The datum is the stem's axis at its shoulder.
- Turns a screw spindle's rotation into the stroke of a valve stem beside it, and carries the position pointer.
- Stem: a 21 mm shoulder, above it a 15.95 mm end 20 mm long, with an M6 cross thread 10 mm up.
- Spindle: Tr 12 × 3 left-hand, parallel to the stem at 25 mm. At the open end of the stroke, its thread reaches only 14.7 mm up from the shoulder's level.
- Housing: a 23 mm bored way round the spindle's axis, open toward the stem, and a room of 27.5 mm radius round the stem.
- Pointer: an M3 thread 34.1 mm up, on the side away from the spindle.
- Stroke 51 mm. Force 1.9 kN in work, 5.5 kN at worst.
- In air, greased, near a body baked at 250 °C. 600 a year.

The force on the spindle acts 25 mm beside the stem and tries to tip the nut. The spindle end is therefore a 22.9 mm round that slides in the housing's way and takes that moment. The same shape round the stem, joined by a waist, keeps the milling simple. The waist is 14.4 mm wide and 20 mm high, and sees 5,500 × 12.5/960 = 72 MPa.

CuSn12 runs well on a steel spindle. At the open end 14.7 mm of thread is engaged, and 5.5 kN gives about 23 MPa on the flanks.

When it pushes, the nut stands on the stem's shoulder. When it pulls, an M6 screw through the stem bears in the nut on both sides, so it is in double shear. A post 39 mm high carries the pointer's thread.

The block is milled, with both bores made in one set-up so that they are parallel. The thread is cut on the lathe.

CAD program (build123d, mm):

```python
"""Nut. Its round end slides, greased, in the housing's way, which takes the moment of the spindle beside the stem."""

from math import acos, atan2, cos, degrees, hypot, radians, sin, sqrt, tan
from build123d import *

RUNNING = 0.05
FLANGE_D = 202.5
AXIS = FLANGE_D / 2
STEM_X = 25
SPINDLE_X = 25
BOSS_H = 147
SLOT_Z = 101
WAY_D = 23
TRAVEL = 169
OVERRUN = 9
LUG_X = -24
LUG_Z = 93
PIVOT = (56, AXIS + 264)
LEVER_L = 132
KNEE_L = 40
KNEE_ANGLE = 25
LINK_L = 60
STEM_LINK_L = 22
STEM_D = 16
THREAD_D = 12
NUT_BLOCK, NUT_WAIST_R, NUT_LOW, NUT_H, CROSS_HOLE = WAY_D - 2 * RUNNING, 9, 20, 39, (6.1, 25.5)
COLLAR_H = 10
THRUST_H = 2
LINER_L = 8.5
LINER_RIM = 1.5
GLAND_L = 9
GLAND_NOSE = 3.5
END_PLAY = 0.2
COLLAR_Z = BOSS_H - GLAND_L - GLAND_NOSE - THRUST_H - COLLAR_H
LINER_Z = COLLAR_Z - END_PLAY - LINER_RIM


def linkage(lift):
    """The lever's droop, its knee and tip, and the height of the stem's pin, with the carriage so far above its locked place."""
    dx, dz = PIVOT[0] - LUG_X, PIVOT[1] - (AXIS + LUG_Z + lift)
    reach = hypot(dx, dz)
    droop = atan2(dz, dx) - acos((LEVER_L**2 + reach**2 - LINK_L**2) / (2 * LEVER_L * reach))
    knee, tip = [(PIVOT[0] - r * cos(a), PIVOT[1] - r * sin(a)) for r, a in ((KNEE_L, droop - radians(KNEE_ANGLE)), (LEVER_L, droop))]
    return degrees(droop), knee, tip, knee[1] + sqrt(STEM_LINK_L**2 - (knee[0] - STEM_X) ** 2)


STEM_SHUT = linkage(0)[3]
STROKE = round(linkage(TRAVEL + OVERRUN)[3] - STEM_SHUT, 1)
NUT_SHUT = LINER_Z - LINER_L - NUT_LOW - STROKE
CROSS_Z = NUT_LOW / 2
POINTER_Z = round(SLOT_Z - NUT_SHUT - STROKE / 2, 1)
UP = (Align.CENTER, Align.CENTER, Align.MIN)


def turned(*profile):
    """A solid of revolution about Z from (radius, z) corners."""
    with BuildPart(mode=Mode.PRIVATE) as piece:
        with BuildSketch(Plane.XZ):
            Polygon(*profile, align=None)
        revolve(axis=Axis.Z)
    return piece.part


def blind_hole(d, depth, wide=0, wide_depth=0):
    """A drilled hole with its point, down from z = 0; its mouth may be tapped or reamed wider."""
    mouth = [(d / 2, -wide_depth), (wide / 2, -wide_depth), (wide / 2, 0)] if wide else [(d / 2, 0)]
    return turned((0, 0), (0, -depth - d / 2 * tan(radians(20))), (d / 2, -depth), *mouth)


half = NUT_BLOCK / 2
waist = [(SPINDLE_X / 2, side * sqrt((half + NUT_WAIST_R) ** 2 - (SPINDLE_X / 2) ** 2)) for side in (-1, 1)]
with BuildPart() as nut:
    with BuildSketch():
        Polygon((0, 0), waist[0], (SPINDLE_X, 0), waist[1], align=None)
        with Locations(*waist):
            Circle(NUT_WAIST_R, mode=Mode.SUBTRACT)
        with Locations((0, 0), (SPINDLE_X, 0)):
            Circle(half)
    extrude(amount=NUT_LOW)
    with Locations((-half / 2, 0)):  # post for the pointer
        Box(half, NUT_BLOCK, NUT_H, align=UP)
    add(blind_hole(STEM_D - 0.5, NUT_LOW + 3, STEM_D, NUT_LOW + 2), rotation=(180, 0, 0), mode=Mode.SUBTRACT)
    with Locations((SPINDLE_X, 0)):
        Hole(THREAD_D / 2)  # Tr 12 x 3, left hand, root 12.5
    with Locations((-half, 0, CROSS_Z)):  # the stem screw bears on both sides of the stem
        add(blind_hole(*CROSS_HOLE), rotation=(0, -90, 0), mode=Mode.SUBTRACT)
    with Locations(Plane.YZ), Locations((0, POINTER_Z)):
        Hole(3 / 2)

result = nut.part
```
